This part joins a machine strut to a rocking joint block, eight times a year. A 15.01 mm pin crosses the block, which is 31 mm wide and reaches up to 28 mm from the pin's axis toward this part; its bearings and sealing rings stack 32.0 to 32.4 mm wide along the pin, and nuts on the pin's ends, whose plain part is 51.2 mm long, must clamp that stack solid. The strut's socket, 38 × 52 mm with the long side along the pin, meets this part 56 mm from the pin with a groove 34 mm wide and 2.3 deep and four M4 screws on 28 × 42 mm; the strut pulls or pushes with 3.0 kN and swings 103° either side of the block's axis, where a fixed face, whose corners lie 38 mm from that axis, stands 28 mm from the pin.

Two ears hold the pin at both ends, so it is loaded evenly. I mill the fork from solid C45, 38 × 52 mm like the socket.

The gap is 33 mm, wider than the stack, so the fork slides on sideways. A thin shim behind each ear fills the rest. The last 4 mm of each ear's inner edges ramp back by 1 mm to ride over the sealing rings. The gap's floor lies 33 mm from the pin, 5 mm clear of the block.

The ears are 9.5 mm thick and rounded to 19 mm, 9 mm short of the fixed face, whose corners the fork's side just reaches at full swing. Beside the pin hole they carry 3.0 kN at about 7 MPa. The 15.00 mm hole grips the pin.

A tongue 2 mm high fits the socket's groove with 0.06 mm of play and takes load along the pin off the four M4 screws.

The model, in OpenSCAD:

```openscad
// Fork.

$fn = 96;

PITCH = 0.7;  // M4, metric coarse
TAP_DEPTH = 10.5;
LEAD_IN = 0.5;
RUN = 0.06;  // running play
B30202 = [15, 35, 11.75];
FORK_W = 52;
FORK_T = 38;
FORK_END = 92;
FORK_GAP = 33;
FORK_THROAT = 33;
EAR_RAMP_L = 4;  // leads the ears over the sealing rings
EAR_RAMP = 1;
SOCKET_L = 36;
SOCKET_SCREWS = [28, 42];
TONGUE_W = 34;
TONGUE_H = 2;
PIN_D = B30202[0];

butt = FORK_END - SOCKET_L;
eps = 0.01;

// A blind hole along -z that ends in the drill's point.
module drilled(d, depth) {
    rotate_extrude()
        polygon([
            [0, eps], [d / 2, eps], [d / 2, -depth],
            [0, -depth - d / 2 * tan(20)]
        ]);
}

// A blind tapped hole along -z, drilled two pitches deeper.
module tapped(d, depth, pitch) {
    drilled(d - pitch, depth + 2 * pitch);
    translate([0, 0, -depth])
        cylinder(d = d, h = depth + eps);
}

// A bore along -z with a lead-in at both ends.
module seat(d, depth) {
    r = d / 2;
    rotate_extrude()
        polygon([
            [0, eps], [r + LEAD_IN, eps], [r + LEAD_IN, 0], [r, -LEAD_IN],
            [r, LEAD_IN - depth], [r + LEAD_IN, -depth],
            [r + LEAD_IN, -depth - eps], [0, -depth - eps]
        ]);
}

// The pin lies along z and the strut runs along +x.
module fork_outline() {
    circle(d = FORK_T);
    translate([0, -FORK_T / 2])
        square([butt + TONGUE_H, FORK_T]);
}

// The gap between the ears, as (across the ear, along the pin); its ramps run on to out.
module fork_gap(out) {
    flat = FORK_T / 2 - EAR_RAMP_L;
    gap = FORK_GAP / 2;
    mouth = gap + (out - flat) * EAR_RAMP / EAR_RAMP_L;
    polygon([
        [-out, -mouth], [-flat, -gap], [flat, -gap], [out, -mouth],
        [out, mouth], [flat, gap], [-flat, gap], [-out, mouth]
    ]);
}

difference() {
    linear_extrude(FORK_W, center = true)
        fork_outline();

    rotate([90, 0, 90])
        linear_extrude(2 * FORK_THROAT, center = true)
            fork_gap(FORK_T);

    translate([0, 0, FORK_W / 2])
        seat(PIN_D, FORK_W);

    translate([butt, 0, 0])
        rotate([90, 0, 90]) {
            // leaves a tongue for the strut's socket
            for (way = [-1, 1])
                translate([0, way * (TONGUE_W - RUN + FORK_W) / 2, TONGUE_H])
                    cube([FORK_T + 2, FORK_W, 2 * TONGUE_H], center = true);

            for (i = [-1, 1], j = [-1, 1])
                translate([i * SOCKET_SCREWS[0] / 2, j * SOCKET_SCREWS[1] / 2, 0])
                    tapped(4, TAP_DEPTH, PITCH);
        }
}
```
